A welding portal runs on rails at up to 50 mm/s, and an inductive limit switch on it must trip at each end of the track, at least 150 mm before the buffers touch, and stay tripped until they do. This part is the target. It stands on a steel base plate that is 100 mm long along the track and has its top 15 mm above the floor; the switch passes with its downward face 160 mm above the floor, has a range of 15 mm, and is 78 mm past the plate's middle when the buffers touch. The same part should serve both ends, in a dusty hall where people step over the track, and 80 are needed a year.

The switch needs steel close below it, over a known length of track. A laser-cut S235 plate, 240 x 134 x 6 mm, stands on edge and is welded to the base plate. A strip of 240 x 50 x 6 mm, cut from the same sheet, is welded flat on its top edge.

- **Height:** 134 mm of upright and 6 mm of strip, on a base at 15 mm, put the top at 155 mm. That leaves 5 mm to the switch, a third of its range.
- **Length:** centred on the base, the plate starts 120 mm before the middle. The switch trips 120 + 78 = 198 mm before the buffers touch, or 4 s at full speed. The plate runs on 42 mm beyond the switch's last position, so the signal holds.
- **Symmetry:** both ends are alike, so one part fits either end of the track.
- **Corners:** 3 mm radii take off the sharp points at shin height.

The strip is there because the 15 mm hold for a steel target 45 mm square (three times the range) under the middle of the switch's face. An upright alone would show the switch only a 6 mm edge, 24 mm to one side of that middle, and couldn't be relied on to trip it. The strip lies flush with the upright's face toward the rail and reaches outward under the switch, 27 and 23 mm to either side of the face's middle. The whole 45 mm are under the face once its middle is 22.5 mm past the strip's end, which is still 175 mm before the buffers touch. The strip must be no wider, since the portal's gearbox passes 8 mm beyond it. The 5 mm gap has to be tested.

The part in CadQuery (millimetres):

```python
"""Travel flag, drawn lying flat about its middle: X runs along the track, and once it stands on its base Y points up and Z toward the rail."""

import cadquery as cq

TRAVEL_FLAG = (240, 140, 6)  # length, height with the strip, and thickness of both plates
FLAG_TOP_W = 50  # the strip under the switch; the gearbox passes 8 mm beyond it


def make_travel_flag(corner=3):
    """An upright, with a strip welded flat on its top edge as the switch's target."""
    length, height, wall = TRAVEL_FLAG
    upright = (
        cq.Workplane("XY")
        .box(length, height - wall, wall)
        .edges("|Z")
        .fillet(corner)
        .translate((0, -wall / 2, wall / 2))
    )
    strip = (
        cq.Workplane("XY")
        .box(length, wall, FLAG_TOP_W)
        .edges("|Y")
        .fillet(corner)
        .translate((0, height / 2 - wall / 2, wall - FLAG_TOP_W / 2))  # flush toward the rail
    )
    return upright.union(strip)


result = make_travel_flag()
```
